The socket half of an outdoor solar cable connector needs its insulating body. Zero is the joint face; the nose points forward, the cable leaves rearward.

- Enter a bore 8.1 mm × 23 deep with a mouth 9.7 × 5. The pattern asks for a barrel 8.0 × 22.5, a step 9.2 × 4.5, and two latch arms.
- Seal in the mouth with a 7.2 × 1.5 O-ring, squeezed 10 to 30%.
- Latch behind two ledges 7.5 forward, in channels 5.7 wide between radius 6.0 and 7.8; the room behind them rises to 8.35. Hold 50 N in all. Release prongs come from the sides.
- House a 5.3 contact from 17.5 forward to 19 rearward, with 0.3 forward play. Its mating pin, 4.0 across, enters through the tip.
- Anchor its spring sleeve, 7.24 across, from 4.55 rearward; its tangs end 3.5 further back.
- Carry an M15 × 1.5 nut and a seal with a 9.7 × 4 shank.
- Survive 50 N sideways on the tip.
- V-0, sun, −40 to +85 °C; 1,000,000 a year.

The latch arms set the material: they must spring, and the body must insulate outdoors. UV-stabilised PC V-0 does both, injection moulded with the parting through the arms.

The ledge for the sleeve's tangs is a 0.2 mm undercut in the 7.3 mm bore, which no parting frees. Stripping it off a solid core would stretch the bore 0.2 / 3.65 = 5.5%, and stiff PC bears about 2%. So the bore is to be moulded plain there, and the 0.2 mm groove cut afterwards.

Each arm is 11.2 mm long and tapers from 1.0 to 0.85 mm. Its hook top stands at radius 8.3 and catches 0.5 mm. Passing the ledge strains the arm about 1.5 × 1 × 0.5 / 7.3² = 1.4%. At 25 N each, tension and bending reach about 40 MPa, against a yield near 62. Bevels on the hook's sides let the prongs press it inward, and the narrowed tip finds its channel.

The O-ring groove is 7.5 mm in diameter and 2.1 mm wide, for about 24% squeeze when centred. The wall under it is about 1 mm. A 50 N side load on the tip gives 36 MPa there, so the groove's corners are rounded 0.4 mm. Flats 7.5 mm apart on the barrel face the arms and keep a 1 mm wall over the contact.

The model, in CadQuery:

```python
"""Nose housing."""

from math import copysign, cos, radians, tan
import cadquery as cq

DRAFT, FACE_DRAFT, LEAD_IN = 1, 0.15, 0.3
CORE_TAPER, GUIDE_TAPER = tan(radians(0.5)), tan(radians(0.25))  # draft of the bores and of the polished contact guide
BARREL_D, BARREL_L, STEP_D, STEP_L = 8, 22.5, 9.2, 4.5
BARREL_FLATS = 7.5
STEP_FLATS = 8.2  # on the collar ahead of the O-ring, square to those of the barrel
FLARE_L = 1.2
LIP_L = 4.7
PIN_HOLE, PIN_LEAD_IN = 4.2, 0.5
RING_CORD = 1.5
GROOVE_X, GROOVE_W, GROOVE_D, GROOVE_BLEND = -2.4, 2.1, 7.5, 0.4
BODY_R, WAIST_R, FLANGE_R = 9.4, 7.9, 9.5
NOSE_L = 17.3
NOSE = dict(length=NOSE_L, waist=(0.7, 13.5), blend=4, face_draft=FACE_DRAFT, recess=11.5, slot=(14.5, 2.4), pad=(8.4, 5, 12, 0.15),
            pockets=[(2, 3.4, 4.6, 3.4, 6.7), (7, 4.4, 5.1, 3.4, None)])
POCKET_R, POCKET_BLEND = 1.3, 0.3
TUBE_R, WEB = 5.2, 3  # closed tube and web inside the coring
RECESS_W, RECESS_FLOOR, RECESS_EDGE = 3.9, 6, 0.25
SLOT_START, SLOT_FLOOR_R, SLOT_R, SLOT_BLEND = 2.2, 7.2, 1.1, 1
PAD_RIB_R = 0.33
ARM_L, ARM_T, ARM_Y, ARM_SPLAY, ARM_ROOT = 11.2, 1, 6.6, 0.25, 0.4
ARM_KNEE_T = 0.85  # the arm tapers, which leaves the mating housing a thicker wall over the hook
HOOK_H, HOOK_LAND, HOOK_RAKE, HOOK_TIP = 0.6, 0.5, 0.2, (7.3, 7.7)
HOOK_BEVEL = 1  # the release tool's prongs ride up it from either side
WINDOW_X = 7.3
LEDGE_X = WINDOW_X + HOOK_RAKE  # the ledge is raked like the hook, so a pull draws them together
HOOK_X = LEDGE_X + 0.2
ARM_W = 5.2
ARM_TIP_W = 3
THREAD_D, PITCH, THREAD_FLANK, THREAD_TURNS = 15, 1.5, 30, 7
TAIL_GROOVE = (THREAD_D, 13.3, 0.3)
NECK_L, TAIL_L, TAIL_CHAMFER = 4, 13, 0.9
SEAT_D = 10
SOCKET_L = 36.5
BARB_BACK = 10.4
SOCKET_BARB_X = SOCKET_L - BARB_BACK
PAWL, TANG = (8, -4, 1.6, 9.3), (0.5, 3, 1.5, -6)
RETAINER_AHEAD = PAWL[0] + PAWL[1] * cos(radians(PAWL[3]))
END_PLAY = 0.3  # overtravel that lets the pawls click home; each contact lies tugged back on them
GUIDE_D, CHAMBER_D, CHAMBER_L, CABLE_ROOM_D = 5.4, 7.3, 7.6, 9.5
TANG_LEDGE_X, TANG_LEDGE_H = TANG[0] + TANG[1], 0.2
SOCKET_X = LIP_L + END_PLAY - BARREL_L
NOSE_SEAT = SOCKET_X + SOCKET_BARB_X - RETAINER_AHEAD
NOSE_BORE = dict(front=-BARREL_L, stop=LIP_L - BARREL_L, cone=0, seat=NOSE_SEAT, end=NOSE_L + TAIL_L)


def turned(*points):
    """A solid of revolution about X through (x, radius) points, closed to the axis."""
    return (
        cq.Workplane("XY")
        .polyline([(points[0][0], 0), *points, (points[-1][0], 0)])
        .close()
        .revolve(360, (0, 0, 0), (1, 0, 0))
    )


def thread_groove(start, crest_d, root_d, flat):
    """The right-handed groove of an outside or inside thread, turn by turn."""
    r, root = crest_d / 2 + copysign(0.05, crest_d - root_d), root_d / 2
    half = flat / 2 + abs(r - root) * tan(radians(THREAD_FLANK))
    turn = (
        cq.Workplane("XZ")
        .polyline([(root, -flat / 2), (r, -half), (r, half), (root, flat / 2)])
        .close()
        .sweep(cq.Wire.makeHelix(PITCH, PITCH, root), isFrenet=True)
        .val()
    )
    along_x = cq.Location((0, 0, 0), (1, 0, 0), 170) * cq.Location((0, 0, 0), (0, 1, 0), 90)
    return [turn.moved(cq.Location((start + k * PITCH, 0, 0)) * along_x) for k in range(THREAD_TURNS)]


def thumb_pads(arc, length, width, ribs, height):
    """Ribs on the waist, trimmed to an oval above and below."""
    spots = [arc.positionAt(0.5 + (k - (ribs - 1) / 2) * length / ribs / arc.Length()) for k in range(ribs)]
    oval = (
        cq.Workplane("XZ")
        .center(arc.positionAt(0.5).x, 0)
        .ellipse(length / 2, width / 2)
        .extrude(BODY_R, both=True)
    )
    return (
        cq.Workplane("XY")
        .pushPoints([(spot.x, spot.y + height - PAD_RIB_R) for spot in spots])
        .circle(PAD_RIB_R)
        .revolve(360, (0, 0, 0), (1, 0, 0))
        .intersect(oval)
    )


def pocket(x, width, floor, bottom, corner, blend, roof=2 * BODY_R, core_r=None):
    """The room of one pocket, drafted toward +Z; it may leave a round core standing."""
    room = (
        cq.Workplane("XY", origin=(x, (floor + roof) / 2, bottom))
        .placeSketch(cq.Sketch().rect(width, roof - floor).vertices().fillet(corner))
        .extrude(BODY_R, taper=-DRAFT)
    )
    if blend:
        room = room.faces("<Z").edges().fillet(blend)
    if core_r:
        room = room.cut(turned((x - width, core_r), (x + width, core_r)))
    return room


def housing(length, waist, blend, face_draft, recess, slot, pad, pockets):
    """The outside that both halves share: waist, threaded tail, pads, pockets, flange slots and recesses."""
    end, neck = length + TAIL_L, THREAD_D / 2
    middle = (sum(waist) / 2, WAIST_R)
    arc = cq.Edge.makeThreePointArc(
        cq.Vector(waist[0], BODY_R, 0), cq.Vector(*middle, 0), cq.Vector(waist[1], BODY_R, 0)
    )
    outline = (
        cq.Workplane("XY")
        .moveTo(waist[0], BODY_R)
        .threePointArc(middle, (waist[1], BODY_R))
        .lineTo(length - FACE_DRAFT, FLANGE_R)
        .lineTo(length, neck)
        .lineTo(end - TAIL_CHAMFER, neck)
        .lineTo(end, neck - TAIL_CHAMFER)
        .lineTo(end, 0)
        .lineTo(0, 0)
        .lineTo(0, STEP_D / 2)
        .lineTo(face_draft, BODY_R)
        .close()
        .val()
    )
    profile = (
        cq.Sketch()
        .face(outline)
        .vertices(cq.selectors.NearestToPointSelector((waist[1], BODY_R, 0)))
        .fillet(blend)
    )
    body = cq.Workplane("XY").placeSketch(profile).revolve(360, (0, 0, 0), (1, 0, 0))

    recesses = pocket(0, 2 * recess, -RECESS_W / 2, RECESS_FLOOR, POCKET_R / 3, POCKET_BLEND, RECESS_W / 2)
    body = body.cut(recesses.mirror("XY", union=True))
    # the rims of the recesses, but for their open front ends
    rim_z = (RECESS_FLOOR + BODY_R) / 2
    body = (
        body.edges()
        .filter(lambda edge: edge.Center().x > FACE_DRAFT and abs(edge.Center().z) > rim_z)
        .fillet(RECESS_EDGE)
    )

    for turn in thread_groove(length + NECK_L, *TAIL_GROOVE):
        body = body.cut(turn)
    body = body.union(thumb_pads(arc, *pad))

    coring = pocket(*slot, SLOT_START, SLOT_START, SLOT_R, SLOT_BLEND, core_r=SLOT_FLOOR_R)
    for start, width, floor, spine, roof in pockets:
        x = start + width / 2
        coring = coring.union(pocket(x, width, floor, spine, POCKET_R, POCKET_BLEND))
        if roof:
            coring = coring.union(
                pocket(x, width - POCKET_R, floor + POCKET_R / 3, WEB / 2, POCKET_R / 3, 0, roof, TUBE_R)
            )
    return body.cut(coring.mirror("XZ", union=True).mirror("XY", union=True))


def cable_bore(front, stop, cone, seat, end):
    """From the pin's hole back: stop, contact guide, retainer chamber with its ledge, and seal seat."""
    chamber, ledge, behind = CHAMBER_D / 2, seat + TANG_LEDGE_X, seat + CHAMBER_L
    return turned((front, PIN_HOLE / 2), (stop, PIN_HOLE / 2),
                  (stop + cone, GUIDE_D / 2), (seat - LEAD_IN, GUIDE_D / 2 + GUIDE_TAPER * (seat - stop)),
                  (seat, GUIDE_D / 2 + LEAD_IN), (seat, chamber), (seat + TANG[0], chamber),
                  (ledge, chamber + TANG_LEDGE_H), (ledge + TANG_LEDGE_H / 2, chamber),
                  (behind, chamber + CORE_TAPER * (behind - ledge)), (behind + FLARE_L, CABLE_ROOM_D / 2),
                  (end - 2 * LEAD_IN, SEAT_D / 2), (end, SEAT_D / 2 + LEAD_IN))


def nose_mouth():
    """The cone that leads the pin into the nose."""
    return turned((-BARREL_L, PIN_HOLE / 2 + PIN_LEAD_IN), (PIN_LEAD_IN - BARREL_L, PIN_HOLE / 2))


def latch_arms():
    """Two hooked arms, tapered toward the tip and bevelled along the hook's sides."""
    knee, hook, half = ARM_Y + ARM_SPLAY, ARM_Y + ARM_SPLAY + ARM_KNEE_T + HOOK_H, ARM_W / 2
    arm = (
        cq.Workplane("XY")
        .polyline([(FACE_DRAFT, ARM_Y + ARM_T + ARM_ROOT), (-ARM_ROOT, ARM_Y + ARM_T), (-HOOK_X - HOOK_RAKE, knee + ARM_KNEE_T),
                   (-HOOK_X, hook), (-HOOK_X - HOOK_LAND, hook), (-ARM_L, HOOK_TIP[1]), (-ARM_L, HOOK_TIP[0]),
                   (-HOOK_X, knee), (-ARM_ROOT, ARM_Y), (FACE_DRAFT, ARM_Y - ARM_ROOT)])
        .close()
        .extrude(half)
        .edges("|Z")
        .filter(lambda edge: abs(edge.Center().x + ARM_ROOT) < 0.01)
        .fillet(2 * ARM_ROOT)
    )
    taper = (
        cq.Workplane("XZ")
        .polyline([(-ARM_L, ARM_TIP_W / 2), (-HOOK_X - 2 * HOOK_LAND, half), (-ARM_L, half)])
        .close()
        .extrude(ARM_L, both=True)
    )
    bevel = (
        cq.Workplane("YZ")
        .polyline([(hook, half - HOOK_BEVEL), (hook, half), (hook - HOOK_BEVEL, half)])
        .close()
        .extrude(ARM_L, both=True)
    )
    return arm.cut(taper).cut(bevel).mirror("XY", union=True).mirror("XZ", union=True)


# PV female: the barrel with a flat toward each arm, and the step with the O-ring's groove
barrel = turned((-BARREL_L, BARREL_D / 2 - LEAD_IN), (LEAD_IN - BARREL_L, BARREL_D / 2), (-STEP_L, BARREL_D / 2))
barrel = barrel.intersect(cq.Workplane("XY").box(3 * BARREL_L, BARREL_FLATS, STEP_D))
step = turned((-STEP_L - LEAD_IN, BARREL_D / 2 - LEAD_IN), (LEAD_IN - STEP_L, STEP_D / 2), (0, STEP_D / 2))
groove = (
    cq.Workplane("XY")
    .placeSketch(
        cq.Sketch()
        .push([(GROOVE_X, GROOVE_D / 2 + RING_CORD)])
        .rect(GROOVE_W, 2 * RING_CORD)
        .reset()
        .vertices()
        .fillet(GROOVE_BLEND)
    )
    .revolve(360, (0, 0, 0), (1, 0, 0))
)
flats = (
    cq.Workplane("YZ", origin=(GROOVE_X, 0, 0))
    .pushPoints([(0, -(STEP_FLATS + STEP_D) / 2), (0, (STEP_FLATS + STEP_D) / 2)])
    .rect(STEP_D, STEP_D)
    .extrude(-STEP_L)
)

result = (
    barrel.union(step)
    .cut(groove)
    .cut(flats)
    .union(housing(**NOSE))
    .union(latch_arms())
    .cut(nose_mouth())
    .cut(cable_bore(**NOSE_BORE))
)
```
